Splashed coolant must not get under a plastic hood that covers a motor's plugs. The hood's rim follows a band 58 mm wide with round ends, on an arc of 134 mm radius through 32°, and stands 1 mm off a milled pad whose opening is the same band 34 mm wide. With the arc's centre as datum and x through its middle, M4 screws lie at (157, 0) and (114, ±54.6), each 6 mm inside the rim. A foot 6.8 mm wide runs from 3.4 mm inside each screw out to the rim, at 0° and ±130°, and rests on the pad. Round the screws the hood presses as far as 12.7 mm in from the rim. The seal between hood and pad is opened for service; 1,000 a year.

The gap is fixed at 1 mm and the screws are small, so the seal has to be soft. Closed-cell nitrile foam 1.5 mm thick is squeezed by a third, follows the moulded rim and doesn't soak up coolant. It is cut from sheet on a steel-rule die.

The outside follows the hood's rim. Three notches, 0.2 mm clear all round, let the feet through to the metal; foam under a foot would spoil the fixed gap.

The notches set the width. Each reaches 9.6 mm in from the edge, so a narrow strip would be cut through at every screw. At 14 mm wide, 4.4 mm of foam runs unbroken behind each foot. The pad's opening begins 12 mm in from the rim, so 2.4 mm of that foam is squeezed between hood and pad. Water that enters at a screw meets that strip. The inner edge overhangs the pad's opening by 2 mm.

The part in FreeCAD (millimetres):

```python
"""Hood gasket."""

import math

import FreeCAD as App
import Part
from FreeCAD import Vector

COVER_GASKET = (1.5, 1)
HOOD_R = 134
HOOD_W = 58
HOOD_SPAN = 32
COVER_SEAT = 3
COVER_FOOT = 6.8
GASKET_W = 14

Z = Vector(0, 0, 1)


def circle_of(pcd, count, start=0.0):
    """Points evenly round a bolt circle."""
    return [(pcd / 2 * math.cos(a), pcd / 2 * math.sin(a))
            for a in (math.radians(start + 360 * k / count) for k in range(count))]


def hood_outline(inset=0.0, radius=HOOD_R, span=HOOD_SPAN):
    """A kidney about the origin, lying across +x."""
    half, end = HOOD_W / 2 - inset, span / 2

    def at(r, angle, aside=0):
        return App.Rotation(Z, angle).multVec(Vector(r, aside, 0))

    arcs = []
    for side in (1, -1):
        nose = [at(radius + side * x, side * end, side * y) for x, y in circle_of(2 * half, 4)]
        arcs += [[at(radius + side * half, side * angle) for angle in (-end, 0, end)], nose[:3]]
    return Part.Wire([Part.Arc(*arc).toShape() for arc in arcs])


def rim_screws(r, count, start=0):
    return [(x, y, math.degrees(math.atan2(y, x))) for x, y in circle_of(2 * r, count, start)]


# x, y, and the angle at which the screw's notch opens
HOOD_SCREWS = [(x + dx, y + dy, angle)
               for side in (0, 1, -1)
               for x, y in circle_of(2 * HOOD_R, 1, side * HOOD_SPAN / 2)
               for dx, dy, angle in rim_screws(HOOD_W / 2 - 6, 1, side * 130)]


def feet(screws, grow=0.0):
    """Under each screw a foot stands on the casting, and sets the gasket's squeeze."""
    half = COVER_FOOT / 2 + grow
    foot = Part.makeBox(30, 2 * half, COVER_SEAT + 1, Vector(-half, -half, -1))
    foot = foot.makeFillet(half - 0.2, [e for e in foot.Edges if e.BoundBox.ZLength > 1])
    return [foot.transformed(App.Placement(Vector(x, y, 0), App.Rotation(Z, angle)).toMatrix())
            for x, y, angle in screws]


height = Vector(0, 0, COVER_GASKET[0])
gasket = Part.Face(hood_outline()).extrude(height)
gasket = gasket.cut(Part.Face(hood_outline(GASKET_W)).extrude(height))
for foot in feet(HOOD_SCREWS, 0.2):
    gasket = gasket.cut(foot)

result = gasket.removeSplitter()
Part.show(result)
```
